- Holds the inner end of a track wheel's axle and moves along the machine to tension the belt.
- Datum: the wheel's axis. A cam's axis lies 205.2 away; at mid-setting the cam's edge stands 18 from it, and it pushes the plate outward.
- Travel: 2.5 toward the cam, 3.5 away.
- The plate slides between the body's flat side and a frame, in a groove 44.6 high and 5.6 wide. The frame ends 66 from the axis, on the cam's side.
- The axle has a spigot of 13.95, 5 long, and a collar of 24; a bolt through the axle draws the collar toward the body.
- The wheel's flange turns 6.5 from the body's side.
- Loads: 2.8 kN along the plate, 820 N across it at the axle.
- Between frame and wheel, fingers must not reach the nip inside the belt, whose inner face runs 54 above and below the axis.
- Outdoors; 4,000 a year.

A flat strip does all this, so it is laser cut from 5 mm S355 and zinc plated. Five millimetres matches the spigot and leaves 0.6 of play in the groove; 44 high leaves 0.6 as well.

The tail ends square on the cam, 187.2 from the axle. The axle's hole is finished to 14 after cutting, with a chamfer on the collar's side.

Just beyond the frame's end the plate widens to a guard 14 long and 96 high, which covers most of the 108 opening in the belt. It starts 3 clear of the frame, so its straight edge keeps 0.5 with the wheel moved fully in. The two corners on the frame's side, where it joins the strip, have a radius of 0.5, which fits within that gap. The radius of 2 used on the other corners would strike the ends of the frame's groove after 2.1 of travel, and stop the plate about 0.4 short of the 2.5 toward the cam.

Five holes of 22 save about 75 g. At a hole, 820 N on a 70 mm overhang gives 57 N m / 1,412 mm³ = 40 MPa, and the push from the cam adds 2,800 / 110 = 25 MPa.

The model, in build123d:

```python
"""Inner axle plate."""

import math
from build123d import *

LEAD_IN = 0.5
CLEAR = {3: 3.4, 4: 4.5, 5: 5.5, 6: 6.6, 8: 9, 10: 10.5}  # screw holes
AXLE_Z = 70
ROWS = 48
TOOTH_PITCH = 12.25
WHEEL_TEETH = 29
WHEEL_Y = (2 * ROWS - WHEEL_TEETH) * TOOTH_PITCH / 4
FRAME_L = 278
PLATE_T = 5
PLATE_H = 44
PLATE_NOSE = 27
PLATE_CORNER = 10
GUARD_W, GUARD_H, LIGHT_D, LIGHT_PITCH, LIGHT_AT, LIGHTS = 14, 96, 22, 30, 100, 5  # on the inner axle plates
CAM_R = 18
SLACKEN = 2.5
BEARING_BORE = 20
AXLE_SPIGOT = 14
CHAIN_CENTRES = 103.8
CHAIN_SLOPE = 6
MOTOR_Y = WHEEL_Y - CHAIN_CENTRES * math.cos(math.radians(CHAIN_SLOPE))
MOTOR_Z = AXLE_Z + CHAIN_CENTRES * math.sin(math.radians(CHAIN_SLOPE))
CHAIN_EASE, CHAIN_TAKE_UP = 1, 3  # the motor's own travel, toward its wheel and away from it
BLOCK_SCREWS = (35, 63)
BLOCK_SLOT_YS = [MOTOR_Y - at + (CHAIN_EASE - CHAIN_TAKE_UP) / 2 for at in BLOCK_SCREWS]  # in the outer axle plate


def axle_plate_outline(inner, stock=0):
    """About its axle; its tail, toward -x, bears on the cam."""
    half, tail, guard = PLATE_H / 2, CAM_R - WHEEL_Y, FRAME_L / 2 - WHEEL_Y + SLACKEN + LEAD_IN
    with BuildSketch() as plate:
        Polygon((tail, -half), (PLATE_NOSE - PLATE_CORNER, -half), (PLATE_NOSE, PLATE_CORNER - half), (PLATE_NOSE, half - PLATE_CORNER), (PLATE_NOSE - PLATE_CORNER, half), (tail, half), align=None)
        if inner:  # the guard keeps fingers and stones out of the nip between wheel and belt
            with Locations((guard, 0)):
                Rectangle(GUARD_W, GUARD_H, align=(Align.MIN, Align.CENTER))
        fillet(plate.vertices().filter_by(lambda v: abs(v.X - guard) > 0.01 or abs(v.Y) > half + 1), 2)
        if inner:  # the guard's corners toward the frame fit the gap left at full travel
            fillet(plate.vertices().filter_by(lambda v: abs(v.X - guard) < 0.01 and abs(v.Y) < half + 1), LEAD_IN)
        Circle((AXLE_SPIGOT if inner else BEARING_BORE) / 2 - stock, mode=Mode.SUBTRACT)
        if inner:
            with Locations((-LIGHT_AT, 0)), GridLocations(LIGHT_PITCH, 0, LIGHTS, 1):  # lightening holes
                Circle(LIGHT_D / 2, mode=Mode.SUBTRACT)
        else:
            with Locations(*[(y - WHEEL_Y, MOTOR_Z - AXLE_Z) for y in BLOCK_SLOT_YS]):  # the motor moves in these to set the chain
                SlotCenterToCenter(CHAIN_EASE + CHAIN_TAKE_UP, CLEAR[8], mode=Mode.SUBTRACT)
    return plate.sketch


inner = True

with BuildPart() as plate:
    extrude(axle_plate_outline(inner), amount=PLATE_T)
    seat = plate.edges().filter_by(GeomType.CIRCLE).filter_by(lambda e: abs(e.arc_center.X) < 0.01).sort_by(Axis.Z)
    chamfer(seat[-1] if inner else seat, LEAD_IN)  # the outer plate is turned over for the other wheel

result = plate.part
```
